On a drone's folding arm, a sprung pin locks the fold by dropping into a frame plate below. Your piece holds that pin beside the arm's tube.

Datum: the hinge axis and the tube's mid-height; x out along the arm, y toward the body, in mm. The tube is 40 across. The lock pin, 11.95 across, stands upright at (96, 29); its spring, 11 across, sits above it under a 12 mm press-in cup plug. A 5 mm dowel at (83, 27) must stand out 3 mm below, as the arm's stop. A collar on the tube offers a flat face at x = 114, with clearance for M4 screws at y = 24.5, 17 above and below mid-height.

Plates pass 26 above and below mid-height. The motor's reaction, 9.5 N m about the hinge, comes through the lock. Left and right arms are mirror images, and we'd like one part number. 800 a year.

The lock sits 100 mm from the hinge, so 9.5 N m puts 95 N on its pin. That is little; what matters is a long, straight bore and a shape that serves both hands.

The piece is a 51.2 mm tall block of 6061-T6, milled top and bottom, which leaves 0.4 mm to each plate. It is the same above and below mid-height, so turned over it fits the other arm. For that, both ends have a seat for the stop dowel, reamed to 4.98 mm for a press fit.

One 12 mm bore, reamed right through, guides the pin and houses spring and plug. About 3 mm of wall is left round it on the tube's side and on the body's side. The flat back stands 0.05 mm off the tube, so the block adds little width. Two M4 threads in the outer end, 34 mm apart, draw it against the collar.

The part in build123d (millimetres):

```python
"""Saddle. Lies along the inner side of the arm's tube, over the frame plate below, and holds the lock. Turned over, it serves the other hand.
Here the body lies toward -Y, so the brief's y values change sign; z = 0 is the tube's mid-height."""

from collections import namedtuple
from functools import cache
from build123d import *

SIDES = (-1, 1)  # left, right
UP = (0, 0, 1)
DOWN = (0, 0, -1)
FORE = (-1, 0, 0)
PITCH = {3: 0.5, 4: 0.7, 5: 0.8, 6: 1, 8: 1.25}  # ISO metric coarse
KNUCKLE_H = 51.2
KNUCKLE_BORE = 40.1
LOCK_D = 12
LOCK_BOSS = 9
REAR_LOCK_AT = (96, -29)
STOP_AT = (83, -27)
COLLAR_X = 120
COLLAR_T = 12
COLLAR_BACK = (29, 23)
SADDLE_SCREW = (24.5, 17)
DOWEL_D, DOWEL_L, DOWEL_OUT, DOWEL_PRESS = 5, 10, 3, 0.02  # the arm's stop; its seats, one at each end for either hand, are reamed under size


def facing(at, along):
    """The place of something that goes in at a point, its -Z along a direction."""
    return Location(Plane(origin=at, z_dir=-Vector(along)))


Bore = namedtuple("Bore", "at along d depth tap ream length pitch flat", defaults=(0, 0, 0, 0, False))


def tapped(size, at, along, length, pitch=0):
    pitch = pitch or PITCH[size]
    return Bore(at, along, round(size - pitch, 1), length + 3 * pitch, tap=size, length=length, pitch=pitch)


def reamed(size, at, along, length):
    return Bore(at, along, round(size - (0.2 if size < 13 else 0.5), 1), length + 0.6, ream=size, length=length)


@cache
def hole_shape(d, depth, size, length, flat):
    """What drill, tap and reamer take away together, from z = 0 downward."""
    top = [(size / 2, 0.02), (size / 2, -length), (d / 2, -length)] if length else [(d / 2, 0.02)]
    return Solid.revolve(Face(Wire.make_polygon([(r, 0, z) for r, z in [(0, 0.02), *top, (d / 2, -depth), (0, -depth - 0.3 * d * (not flat))]])), 360, Axis.Z)


def drill(holes):
    """Cuts a table of holes from the part that is being built."""
    tools = [facing(hole.at, hole.along) * hole_shape(hole.d, hole.depth, hole.tap or hole.ream, hole.length, hole.flat) for hole in holes]
    if tools:
        add(tools, mode=Mode.SUBTRACT)


def lock_bore(at):
    return reamed(LOCK_D, (*at, KNUCKLE_H / 2), DOWN, KNUCKLE_H + 1)


SADDLE_END = COLLAR_X - COLLAR_T / 2
SADDLE_HOLES = [lock_bore(REAR_LOCK_AT), *(hole for s in SIDES for hole in (reamed(DOWEL_D - DOWEL_PRESS, (*STOP_AT, s * KNUCKLE_H / 2), (0, 0, -s), DOWEL_L - DOWEL_OUT + 0.5),
                                                                           tapped(4, (SADDLE_END, -SADDLE_SCREW[0], s * SADDLE_SCREW[1]), FORE, 9.2)))]


def saddle_flat():
    (x, y), face, nose = REAR_LOCK_AT, -KNUCKLE_BORE / 2, STOP_AT[0] - DOWEL_D - 0.5
    with BuildSketch() as flat:
        Polygon((nose, face), (nose, STOP_AT[1] - 4), (x - 4, y - LOCK_BOSS), (x + 4, y - LOCK_BOSS), (SADDLE_END, -COLLAR_BACK[0]), (SADDLE_END, face), align=None)
        fillet(flat.vertices().group_by(Axis.Y)[0], LOCK_BOSS)
        fillet(flat.vertices().group_by(Axis.X)[0], 3)
    return flat.sketch


flat = saddle_flat()
thickness = KNUCKLE_H
holes = SADDLE_HOLES
both = True

with BuildPart() as piece:
    extrude(flat, amount=thickness / (1 + both), dir=UP, both=both)
    drill(holes)

result = piece.part
```
